- Closes the service opening under a drone's power distribution board.
- Datum: the opening's centre. The opening is 202 mm across in a flat aluminium deck 1.5 mm thick.
- Six M4 nuts are fixed in the deck on a 218 mm circle, 60° apart, none standing proud of its underside.
- Two cable grommets in the deck come within 119 mm of the centre.
- Live 52 V terminals lie 39 mm above the deck's underside.
- It carries no flight load, but must keep out splashes and fingers, and stay flat in the rotors' wash.
- Dealers take it off whenever an arm is changed, so its edge must be safe to handle.
- Needed: 100 a year.

A flat disc does this job, laser-cut from 1.5 mm 6061 sheet with no bends.

Its diameter is held between two neighbours. The screws on a 218 mm circle need metal outside them, and the grommets start 119 mm from the centre. At 232 mm the plate leaves nearly 5 mm outside each hole and 3 mm to the grommets. It overlaps the opening by 15 mm all round, which gives splashes a long way to creep without a seal.

The six holes are 4.5 mm, so the plate goes on in any of six positions. Both faces of the rim are chamfered 0.3 mm, because a laser-cut edge is sharp and this one is handled at each repair. The plate is then anodised.

The part in build123d (millimetres):

```python
"""Belly plate."""

from math import cos, radians, sin
from build123d import *

ARM_COUNT = 6
CLEAR = {2.5: 2.9, 3: 3.4, 4: 4.5, 5: 5.5, 6: 6.6}
EDGE_BREAK = 0.3  # on both edges of the rim
LOWER_T = 1.5
BELLY_PLATE_D = 232
BELLY_PCD = 218


def polar(r, angle):
    return r * cos(radians(angle)), r * sin(radians(angle))


def ring_of(pcd, count, start=0):
    return [polar(pcd / 2, start + 360 * k / count) for k in range(count)]


BELLY_SCREWS = ring_of(BELLY_PCD, ARM_COUNT)

with BuildPart() as plate:
    with BuildSketch():
        Circle(BELLY_PLATE_D / 2)
        with Locations(BELLY_SCREWS):
            Circle(CLEAR[4] / 2, mode=Mode.SUBTRACT)
    extrude(amount=LOWER_T)
    chamfer([edge for face in plate.faces().filter_by(Plane.XY) for edge in face.outer_wire().edges()], EDGE_BREAK)

result = plate.part
```
